- A band saw's length stop slides on this rod, which stands out level from the fixed jaw on the side where cut pieces leave.
- Distances count from the jaw's machined face, along the rod.
- Jaw: M20 thread, 34 mm deep, square to the face.
- Stop: hub with a 28 mm bore, 57 mm long with its arm, clamped by a hand screw from the side. Its contact point lies 15.5 mm beyond the hub's near end and 210 mm off the rod's axis.
- Pieces of 75 to 358 mm are to be set. The cut lies at 38 mm.
- At the end of the cut the teeth pass 25 mm above the rod's axis. The saw's guides reach out to 87 mm; the hub must stay beyond them.
- Stock is pushed against the stop by hand.
- Coolant and chips. Yearly need: 300.

Piece length fixes where the hub must go: its near end from 98 mm, its far end to 438 mm. The rod therefore has a thick root, 34 mm in diameter and 98 mm long, whose step stops the hub clear of the guides. The seat beyond it is 27.9 mm thick and 340 mm long, with 0.1 mm of play in the hub.

The push acts 210 mm off the axis and tries to tilt the rod. The root's shoulder, drawn hard against the jaw, resists this instead of the thread alone. A relief behind the M20 thread lets the shoulder seat fully, and the 30 mm stud ends before the thread does. An 8 mm cross hole takes a tommy bar for tightening.

A 34 mm root still leaves 8 mm under the teeth. The rod is turned from C45 bar and chromed, since coolant and chips reach the sliding seat.

The part in OpenSCAD (millimetres):

```openscad
// Stop rod.

$fn = 96;

JAW_Y = [-75, 125];
STOP_ROD = [-208, JAW_Y[1] + 2, 582];
STOP_ROD_D = 28;
STOP_ROD_Y = [225, 565];
STOP_RELIEF = [16.4, 5];  // behind the rod's M20 stud

stud_d = 20;
stud_end = -30;
collar_d = 34;
collar_end = STOP_ROD_Y[0] - STOP_ROD[1];
rod_d = STOP_ROD_D - 0.1;
rod_end = STOP_ROD_Y[1] - STOP_ROD[1];
lead = 2;  // chamfers both ends

module rod() {
    rotate_extrude()
        polygon([
            [0, stud_end],
            [stud_d / 2 - lead, stud_end],
            [stud_d / 2, stud_end + lead],
            [stud_d / 2, -STOP_RELIEF[1]],
            [STOP_RELIEF[0] / 2, -STOP_RELIEF[1]],
            [STOP_RELIEF[0] / 2, 0],
            [collar_d / 2, 0],
            [collar_d / 2, collar_end],
            [rod_d / 2, collar_end],
            [rod_d / 2, rod_end - lead],
            [rod_d / 2 - lead, rod_end],
            [0, rod_end]
        ]);
}

difference() {
    rod();

    // for a tommy bar
    translate([0, -20, 25])
        rotate([-90, 0, 0])
            cylinder(d = 8, h = 40);
}
```
